An absolute encoder has to hang concentrically, within 0.1 mm, under the brake of a vertical screw drive. The part that carries it lies against the brake's lower face inside a 57 mm bore, and is clamped there by the brake's own three M3 screws on a 48 mm circle, whose heads bear on it from below. The encoder's case is 40 mm across and is held from below by two M3 screws on a 32 mm circle that reach 3 mm past the case. A 12 mm rotating spacer passes through the middle. It carries only the encoder's weight and drag; 200 are made a year.

Concentricity decides the shape. The plate's rim is turned to 56.96 mm for the 57 mm bore, and a 40.04 mm recess, 1.5 mm deep, takes the encoder's case. Both are cut in one chucking. With 0.04 mm of play on each diameter, the case can sit at most 0.04 mm off the bore's axis.

The web is 4 mm thick, so the encoder screws find their full 3 mm of thread. In stainless 303 that short thread stands repeated tightening, and the steel needs no coating that would alter the fits.

The three clearance holes pass through the thicker rim, where the screw heads find a flat seat outside the encoder's case. A 15 mm hole in the middle leaves 1.5 mm round the turning spacer.

The part in build123d (millimetres):

```python
"""Encoder plate. Fits the stand's bore, and centres the encoder's case in its rim."""

import math
from build123d import *

CLEAR = {2: 2.4, 3: 3.4, 4: 4.5, 5: 5.5, 6: 6.6}
EDGE, LEAD_IN = 0.5, 0.3
PILOT_PLAY = 0.04
STAND_BORE = 57
BRAKE_PCD = 48
BRAKE_BORE = 15
ENCODER_PLATE_T = 4
ENCODER_RIM = 1.5
LIFT_ENCODER_D = 40
LIFT_ENCODER_PCD = 32
UP = (0, 0, 1)
HANGING = (Align.CENTER, Align.CENTER, Align.MAX)


def polar(r, az):
    return r * math.cos(math.radians(az)), r * math.sin(math.radians(az))


def circle_of(pcd, count, start=0):
    return [polar(pcd / 2, start + 360 * k / count) for k in range(count)]


def facing(points, way):
    """Places whose +Z points along way: out of a hole's mouth, or toward a screw's head."""
    return [Location(Plane(origin=p, z_dir=way)) for p in points]


def level(points, z, way=UP):
    return facing([(x, y, z) for x, y in points], way)


def holes(places, d, depth):
    with Locations(*places):
        Cylinder(d / 2, depth, align=HANGING, mode=Mode.SUBTRACT)


def broken(profile):
    """A turned outline of (r, z) corners; a third number chamfers that corner."""
    points = []
    for before, corner, after in zip(profile[-1:] + profile[:-1], profile, profile[1:] + profile[:1]):
        for r, z, *_ in (before, after) if len(corner) == 3 else ():
            share = corner[2] / math.hypot(r - corner[0], z - corner[1])
            points.append((corner[0] + (r - corner[0]) * share, corner[1] + (z - corner[1]) * share))
        points += [corner] * (len(corner) == 2)
    return points


def half_section(profile):
    with BuildSketch(Plane.XZ) as half:
        Polygon(*broken(profile), align=None)
    return half.sketch


BRAKE_HOLES, LIFT_ENCODER_HOLES = circle_of(BRAKE_PCD, 3), circle_of(LIFT_ENCODER_PCD, 2, 90)


def encoder_plate_profile():
    stand, case, bore = (STAND_BORE - PILOT_PLAY) / 2, (LIFT_ENCODER_D + PILOT_PLAY) / 2, BRAKE_BORE / 2
    return [(bore, 0), (case, 0), (case, -ENCODER_RIM, LEAD_IN), (stand, -ENCODER_RIM, LEAD_IN), (stand, ENCODER_PLATE_T, EDGE), (bore, ENCODER_PLATE_T, LEAD_IN)]


with BuildPart() as plate:
    revolve(half_section(encoder_plate_profile()), Axis.Z)
    holes(level(BRAKE_HOLES, ENCODER_PLATE_T), CLEAR[3], ENCODER_PLATE_T + ENCODER_RIM)
    holes(level(LIFT_ENCODER_HOLES, ENCODER_PLATE_T), 3, ENCODER_PLATE_T)

result = plate.part
```
